Three of these hold the fixed plate of a small electromagnetic brake at its distance from the magnet's pole face, each clamped by an M2.5 screw through its middle. Between plate and pole face lie a 3.6 mm friction disc and a 3.8 mm steel armature, and 0.15 mm must remain as the air gap. The armature slides on the spacers through 4.5 mm holes and leans on each with up to 16 N sideways. The spacers touch the pole face, so they should not lead flux away to the plate. Friction dust is present, and no grease is allowed; 12,000 are needed a year.

The length is the part's whole purpose: 3.6 + 3.8 + 0.15 = 7.55 mm. A gap of 0.15 mm leaves no room for an ordinary turned length, so the three spacers of a brake are ground together. They then match, and the plate stands parallel to the pole face.

The material is 303 stainless steel. It is hardly magnetic, so it leaks little flux from the pole; it turns well from bar and needs no plating that the armature could wear off.

The outside is 4.44 mm, which gives the armature 0.06 mm of play to slide dry. The 2.7 mm bore clears the screw and leaves a wall of 0.87 mm. One end has a 0.2 mm chamfer.

The model, in CadQuery:

```python
"""Brake spacer."""

import cadquery as cq

BRAKE_GAP = 0.15
YOKE_AT = 78
ARMATURE_T = 3.8
PLATE_T = 2.3
DISC_T = 2
LINING_T = 0.8
ARMATURE_AT = YOKE_AT - BRAKE_GAP - ARMATURE_T
DISC_AT = ARMATURE_AT - LINING_T - DISC_T
PLATE_AT = DISC_AT - LINING_T - PLATE_T
SPACER_D = 4.5
SPACER_BORE = 2.7
SPACER_PLAY = 0.06
SPACER_L = YOKE_AT - PLATE_AT - PLATE_T
SPACER_OUTSIDE = [(SPACER_D - SPACER_PLAY - 0.4, 0), (SPACER_D - SPACER_PLAY, 0.2), (SPACER_D - SPACER_PLAY, SPACER_L)]
points = [*SPACER_OUTSIDE, (SPACER_BORE, SPACER_L), (SPACER_BORE, 0)]

result = (
    cq.Workplane("XZ")
    .polyline([(d / 2, z) for d, z in points])
    .close()
    .revolve(360, (0, 0), (0, 1))
)
```
